This cap closes the upper end of a vacuum gripper and distributes its air. Datum: gasket face, middle of the back edge; depths run forward.

1. Below it are two housings, together 100 × 52 mm. At x ±25, 19 deep, a 7.8 mm nozzle spigot with an O-ring for an 8 mm bore rises 5.2 mm. A rubber ring of 14 mm outside diameter presses on the cap round it.
2. Vacuum chambers open at x ±25, 40 deep, and must be joined.
3. M4 screws: x ±5.5 and ±44.5, 5.5 and 28.5 deep. 3 mm dowels: x ±25, 3 and 48.5 deep.
4. The 1.5 mm gasket must end at 1.15 mm; it is open within 12.4 mm of each nozzle axis.
5. On the back: G1/4 supply, G1/8 release, G1/8 vacuum switch.
6. Release passes a 4 mm ball lifting 1.2 mm, a seat with a 5 mm shank and a 7 mm long spring.
7. 0.7 MPa; 400 a year.

Air must reach two nozzles, two chambers and three ports inside one block, so I mill it from 6061-T6 and drill straight passages that cross.

Two galleries run 76 mm in from the right end and are plugged: 6.5 mm for supply, 8.8 mm for vacuum. Both lie 13 mm above the gasket, and risers join them to the nozzle sockets and the chambers. Each socket is reamed to 8 mm for 6.9 mm, longer than the spigot.

Release and sensing reach the vacuum side through 2 mm holes. These land outside the rubber ring yet inside the gasket's opening. The release hole cuts through the ball's stop, so the lifted ball can't cover it.

Bosses of 7 mm round the screws stand 1.15 mm proud and set the gasket's squeeze. The height is 20 mm, which leaves 3.4 mm between the supply port's thread and the top. The thinnest wall to the outside, 1.0 mm, lies between that thread and a screw hole; at 0.7 MPa its hoop stress is about 5 MPa.

The model, in build123d:

```python
"""Port cap."""

from math import radians, sqrt, tan
from build123d import *

BODY_PITCH = 50
BODY_D = 52
BODY_R = 1
WIDTH = 2 * BODY_PITCH
AXIS_Y = -19  # nozzle sockets and supply gallery
CAP_DOWEL_YS = (-3, -48.5)
CAP_DOWEL_D = 3
CAP_DOWEL_REAM = 5
DOWEL_PILOT = 2.8
CHANNEL_X = 19.5
CHANNEL_YS = (-5.5, -28.5)
CHANNELS = [(side * CHANNEL_X, y) for y in CHANNEL_YS for side in (-1, 1)]
SEAL_LEAD, SEAL_LEAD_ANGLE = 0.4, 60  # lead-in for O-rings
REAM_SHORT = 0.6  # a reamer ends this far above the floor
LEAD, FINE_LEAD = 0.3, 0.2  # lead-in of small bores and spigots, and where a land is narrow
CARBIDE_ANGLE = 140


def ball_height(ball, ring):
    """How far a ball's centre stands from a ring of that diameter on which it lies."""
    return sqrt(ball**2 - ring**2) / 2


def cone_length(wide, narrow, angle):
    return (wide - narrow) / 2 / tan(radians(angle / 2))


PORT_CAP_H = 20
CAP_CHAMFER = 9
GASKET_GAP = 1.15
STOP_D = 7
BODY_XS = (-BODY_PITCH / 2, BODY_PITCH / 2)
CAP_DOWELS = [(x, y) for x in BODY_XS for y in CAP_DOWEL_YS]
CAP_SCREWS = [(x0 + x, y) for x0 in BODY_XS for x, y in CHANNELS]
CAP_CBORE_D, CAP_CBORE_L = 8, 4.5
GALLERY_H, VACUUM_Y = 13, -39  # both galleries are drilled from the right and plugged
SUPPLY_GALLERY_D, GALLERY_L = 6.5, 76
PLUG_CBORE_D = 9
PLUG_SINK = 0.8
PLUG_TAP = 10.5
PLUG_DRILL = 13.5
SOCKET_D, SOCKET_PILOT, SOCKET_L, RISER_D, VACUUM_RISER_D = 8, 7.8, 7.5, 5, 8
SUPPLY_X, RELEASE_X, SENSOR_X, PORT_H = 15.5, -33, 33, PORT_CAP_H / 2
SUPPLY_TAP, SUPPLY_DRILL, PORT_TAP, PORT_DRILL, SENSING_L = 14, 16.5, 9.5, 11, 14.5
DROP_D, DROPS = 2, ((RELEASE_X, -17.5), (SENSOR_X, -13))  # from release valve and sensing port down into the vacuum
M8X1 = (8, 1, 7)
G18, G14 = (9.728, 0.907, 8.8), (13.157, 1.337, 11.8)
M4_CLEAR = 4.8
CHECK_BALL, CHECK_STROKE, CHECK_SEAT, CHECK_BORE, CHECK_PILOT, CHECK_POCKET = 4, 1.2, 2.5, 5, 4.8, 3.4
CHECK_SHANK_L = 3
CHECK_WIRE = 0.3
CHECK_COIL = 3.1
CHECK_FITTED = 7
CHECK_CENTRE = PORT_DRILL + CHECK_SHANK_L + ball_height(CHECK_BALL, CHECK_SEAT)
CHECK_STOP = CHECK_CENTRE + CHECK_STROKE + ball_height(CHECK_BALL, CHECK_POCKET)
CHECK_TIP = CHECK_CENTRE + ball_height(CHECK_BALL, CHECK_COIL - 2 * CHECK_WIRE)
CHECK_FLOOR = CHECK_TIP + CHECK_FITTED
DOWEL_PRESS = 0.02
HANGING = (Align.CENTER, Align.CENTER, Align.MAX)
PLUS_Y = (0, 1, 0)
PLUS_X = (1, 0, 0)
MINUS_Z = (0, 0, -1)


def facing(point, way):
    """A place at point whose own z axis looks along way."""
    return Location(Plane(point, x_dir=(0, 1, 0) if way[0] else (1, 0, 0), z_dir=way))


def led_in_hole(d, depth=None, lead=LEAD, angle=90):
    """A hole with a chamfered mouth, at the current locations."""
    Hole(d / 2, depth)
    Cone(d / 2, d / 2 + lead, cone_length(2 * lead, 0, angle), align=HANGING, mode=Mode.SUBTRACT)


def drilled_hole(d, depth):
    """A blind hole that ends in the drill's point."""
    Hole(d / 2, depth)
    with Locations((0, 0, -depth)):
        Cone(0, d / 2, cone_length(d, 0, CARBIDE_ANGLE), align=HANGING, mode=Mode.SUBTRACT)


def tapped_hole(thread, tapped, drilled):
    """A blind thread, drawn at its major diameter, with the tap drill's hole below it."""
    Hole(thread[0] / 2, tapped)
    Hole(thread[2] / 2, drilled)


def reamed_hole(d, depth):
    """A blind hole for a cap's dowel, with the drill's hole below it."""
    led_in_hole(d, depth, FINE_LEAD)
    drilled_hole(DOWEL_PILOT, depth + REAM_SHORT)


def port(thread, tapped, drilled):
    """A blind thread with an entry chamfer."""
    led_in_hole(thread[0], tapped, FINE_LEAD)
    Hole(thread[2] / 2, drilled)


def cap_blank(height, way):
    """A cap that grows from its gasket face, up (1) or down (-1), with its chamfer, stops, screw holes and dowel holes."""
    with BuildPart() as cap:
        with BuildSketch():
            RectangleRounded(WIDTH, BODY_D, BODY_R, align=(Align.CENTER, Align.MAX))
        extrude(amount=way * height)
        with BuildSketch():
            with Locations(CAP_SCREWS):
                Circle(STOP_D / 2)
        extrude(amount=-way * GASKET_GAP)
        with BuildSketch(Plane.YZ):
            with Locations((-BODY_D, way * height)):
                RegularPolygon(CAP_CHAMFER, 4)
        extrude(amount=WIDTH, both=True, mode=Mode.SUBTRACT)
        with Locations([facing((x, y, way * height), (0, 0, way)) for x, y in CAP_SCREWS]):
            CounterBoreHole(M4_CLEAR / 2, CAP_CBORE_D / 2, CAP_CBORE_L)
        with Locations([facing((x, y, 0), (0, 0, -way)) for x, y in CAP_DOWELS]):
            reamed_hole(CAP_DOWEL_D - DOWEL_PRESS, CAP_DOWEL_REAM)
    return cap.part


with BuildPart() as cap:
    add(cap_blank(PORT_CAP_H, 1))
    # supply: port, gallery, and a socket for each nozzle
    with Locations(facing((WIDTH / 2, AXIS_Y, GALLERY_H), PLUS_X)):
        Hole(PLUG_CBORE_D / 2, PLUG_SINK)
        drilled_hole(SUPPLY_GALLERY_D, GALLERY_L)
        tapped_hole(M8X1, PLUG_TAP, PLUG_DRILL)
    with Locations(facing((SUPPLY_X, 0, PORT_H), PLUS_Y)):
        port(G14, SUPPLY_TAP, SUPPLY_DRILL)
    with Locations([facing((x, AXIS_Y, 0), MINUS_Z) for x in BODY_XS]):
        led_in_hole(SOCKET_D, SOCKET_L - REAM_SHORT, SEAL_LEAD, SEAL_LEAD_ANGLE)
        Hole(SOCKET_PILOT / 2, SOCKET_L)
        drilled_hole(RISER_D, GALLERY_H)
    # vacuum: a gallery joins the chambers of both profiles
    with Locations(facing((WIDTH / 2, VACUUM_Y, GALLERY_H), PLUS_X)):
        Hole(G18[0] / 2, PLUG_TAP)
        drilled_hole(G18[2], GALLERY_L)
    with Locations([facing((x, VACUUM_Y, 0), MINUS_Z) for x in BODY_XS]):
        drilled_hole(VACUUM_RISER_D, GALLERY_H)
    # release and sensing ports
    for x, depth in ((RELEASE_X, CHECK_STOP), (SENSOR_X, SENSING_L)):
        with Locations(facing((x, 0, PORT_H), PLUS_Y)):
            port(G18, PORT_TAP, PORT_DRILL)
            Hole(CHECK_PILOT / 2, depth)
    with Locations(facing((RELEASE_X, -PORT_DRILL, PORT_H), PLUS_Y)):
        led_in_hole(CHECK_BORE, CHECK_SHANK_L + REAM_SHORT)
        Hole(CHECK_POCKET / 2, CHECK_FLOOR - PORT_DRILL)
    with Locations([facing((x, y, 0), MINUS_Z) for x, y in DROPS]):
        Hole(DROP_D / 2, PORT_H)

result = cap.part
```
